This deck ties a round robot's base together and carries its upper half; 300 a year. Datum: the robot's axis, x to the rear, in mm.

Below stand six columns, 20 across and tapped M6, at (-135, ±135), (75, ±202) and (187, ±100). Dampers tapped M5, inside springs, push up at (0, ±132) with up to 260 N and at (-125, 0) with up to 580 N. Three cable clips take M4 screws at (118, 44) and (36, ±168). The battery's head, 30 x 46 at (5, -22), rises 6 above the deck's underside.

Four hollow posts, 24 across with M20 ends, stand on top at radius 182, at 0, 90, 180 and 270 degrees, each pressing with up to 400 N. A plastic tray rests on the deck at radius 218, with M4 screws every 60 degrees from 0. Its 12 mm drain tubes pass at 110 and 250 degrees. The surrounding wall is 246 in inside radius.

The front damper is the hard case. It pushes between two columns 270 mm apart, so 580 N bends the deck by 580 x 270 / 4 = 39 N m. The strip there is about 103 mm wide after its holes, and in 6 mm aluminium that makes 63 MPa and a bend of about 2 mm. At 3 mm it would bend eight times as far.

The deck is laser cut, then drilled, tapped and countersunk in a jig. Its radius of 233 mm covers the outermost columns, which reach 225.5, and stays clear of the wall.

The tray rests on top, so the column and damper screws are countersunk flush. The M4 holes are tapped in the plate, 1.5 diameters deep. The posts' ends pass 20.4 mm holes, and their 24 mm shoulders sit on the plate. The tubes get 14 mm holes. A 200 mm opening in the middle clears the battery's head and gives room for plugs and cables.

CAD program (CadQuery, mm):

```python
"""Lower deck."""

from math import cos, radians, sin
import cadquery as cq

Z_SKIRT = 46
Z_RIM = 185
GUTTER_DEPTH = 7
GUTTER_R = 218
GUTTER_DRAINS, DRAIN_TUBE = (110, 250), (9, 12, Z_RIM - GUTTER_DEPTH - Z_SKIRT)  # angles; bore, outside and length


def both_sides(points):
    """The points on the left side, then on the right."""
    return [(x, side * y) for side in (-1, 1) for x, y in points]


def polar(r, angles):
    return [(r * cos(radians(a)), r * sin(radians(a))) for a in angles]


ARM_Y, ARM_T = 116, 32
ARM_MID = ARM_Y + ARM_T / 2
ROCKER_SPRINGS, CASTOR_SPRING = both_sides([(0, ARM_MID)]), (-125, 0)
COLUMNS = both_sides([(-135, 135), (75, 202), (187, 100)])
DECK_R, DECK_T, DECK_OPENING = 233, 6, 100
POST_R = 182
POSTS = polar(POST_R, (0, 90, 180, 270))
POST_THREAD = 20
FLOOR_SCREWS = polar(GUTTER_R, range(0, 360, 60))
DRAIN_TUBES, DRAIN_WAY = polar(GUTTER_R, GUTTER_DRAINS), DRAIN_TUBE[1] + 2
CLIP_REACH = 14
POWER_CLIP, MOTOR_CLIPS = (118, 44), both_sides([(36, POST_R - CLIP_REACH)])  # their screws
CLEARANCE = {3: 3.4, 4: 4.5, 5: 5.5, 6: 6.6, 8: 9}
SINK = 2.24  # ISO 10642: the head over the thread's diameter
SPRINGS = [*ROCKER_SPRINGS, CASTOR_SPRING]
LOWER_DECK_HOLES = [("sunk", 6, COLUMNS), ("sunk", 5, SPRINGS), ("tap", 4, [*FLOOR_SCREWS, POWER_CLIP, *MOTOR_CLIPS])]


def screw_holes(part, holes):
    """Cuts a table of screw holes through the part that is being built."""
    for kind, d, places in holes:
        points = part.faces(">Z").workplane(origin=(0, 0, 0)).pushPoints(places)
        if kind == "sunk":
            part = points.cskHole(CLEARANCE[d], SINK * d, 90)
        else:
            part = points.hole(d)
    return part


deck = (
    cq.Workplane("XY")
    .circle(DECK_R)
    .circle(DECK_OPENING)
    .pushPoints(DRAIN_TUBES)
    .circle(DRAIN_WAY / 2)
    .pushPoints(POSTS)
    .circle((POST_THREAD + 0.4) / 2)
    .extrude(DECK_T)
)

result = screw_holes(deck, LOWER_DECK_HOLES)
```
